Two uprights carry the tail of a quadcopter's body above its deck, one beside each side plate. We need 4,000 a year.

- Foot: stands on the deck. An M2.5 × 10 screw comes up through 5.6 mm of arm and deck.
- Side plate: 1.5 mm thick, its inner face 2.5 mm from the post's axis. An M2.5 × 6 screw comes through it, 39.8 mm above the deck.
- Above: a tray slopes up towards the tail at 15°. Its underside is 43.5 mm above the deck at the post's axis.
- Load: 13 N along the post in a 10 g landing.
- Every gram counts in flight.

The side plate needs a flat to lie on, 2.5 mm from the axis. Hexagon bar of 5 mm across flats has that flat already, so the post is sawn and turned from 6061 bar with no milling.

The 13 N comes in at the side plate, 2.5 mm off the post's axis, so it bends the post as well. Thrust and bending together are about 8.5 MPa beside the cross hole, and 6061-T6 yields at over 200 MPa, so the screws set the size, not the load. An M2.5 thread in 5 mm bar leaves 1.25 mm of wall at the flats.

The foot is tapped 6 mm deep and its screw enters 4.4 mm. A cross hole, tapped M2.5, goes through the head at 39.8 mm; its screw enters 4.5 mm.

The length is 42.5 mm. The sloping tray is lowest over the post's front corner, and the post still passes under it.

Between foot and head the bar is turned down to a 4 mm waist, which saves about 0.5 g. The head and foot stay hexagonal where the threads are.

The part in CadQuery (millimetres):

```python
"""Tail post. Hexagon bar with a turned waist, tapped in its foot and across its head."""

import math
import cadquery as cq

M2 = 2
M25 = 2.5
M5 = 5
FOOT_H = 10
ARM_T = 4
DECK_T = 1.6
ARM_TOP = FOOT_H + ARM_T
DECK_TOP = ARM_TOP + DECK_T
POST_AF, POST_WAIST, POST_FOOT, POST_HEAD, POST_TAP = 5, 4, 12, 10.5, 6
POST_L, POST_SCREW_Z = 42.5, 55.4  # a flat of the head lies on the side plate and is screwed to it


def turned(profile):
    """The half section through points (r, z), revolved about z."""
    return cq.Workplane("XZ").polyline(profile).close().revolve(360, (0, 0, 0), (0, 1, 0))


def tap_hole(thread, depth):
    """Half section of a blind tapped hole that runs up from z = 0, with its tap drill's run-on and point."""
    core, pitch = {M2: (1.6, 0.4), M25: (2.05, 0.45), M5: (4.2, 0.8)}[thread]
    floor = depth + 1.6 * pitch
    return [(0, floor + 0.3 * core), (core / 2, floor), (core / 2, depth), (thread / 2, depth), (thread / 2, 0)]


def tapped(thread, depth):
    return turned([*tap_hole(thread, depth), (0, 0)])


POST_STEP = POST_AF / math.cos(math.pi / 6) / 2 - POST_WAIST / 2
POST_CUT = [(POST_WAIST / 2 + POST_STEP, POST_FOOT - POST_STEP / 2), (POST_WAIST / 2, POST_FOOT + POST_STEP),
            (POST_WAIST / 2, POST_L - POST_HEAD - POST_STEP), (POST_WAIST / 2 + POST_STEP, POST_L - POST_HEAD + POST_STEP / 2)]

hole = tapped(M25, POST_TAP)
waist = turned([(POST_AF, POST_CUT[0][1]), *POST_CUT, (POST_AF, POST_CUT[-1][1])])
cross_hole = (
    cq.Workplane("XZ", origin=(0, 0, POST_SCREW_Z - DECK_TOP))
    .circle(M25 / 2)
    .extrude(POST_AF, both=True)
)

result = (
    cq.Workplane("XY")
    .polygon(6, POST_AF / math.cos(math.pi / 6))
    .extrude(POST_L)
    .cut(waist)
    .cut(hole)
    .cut(cross_hole)
)
```
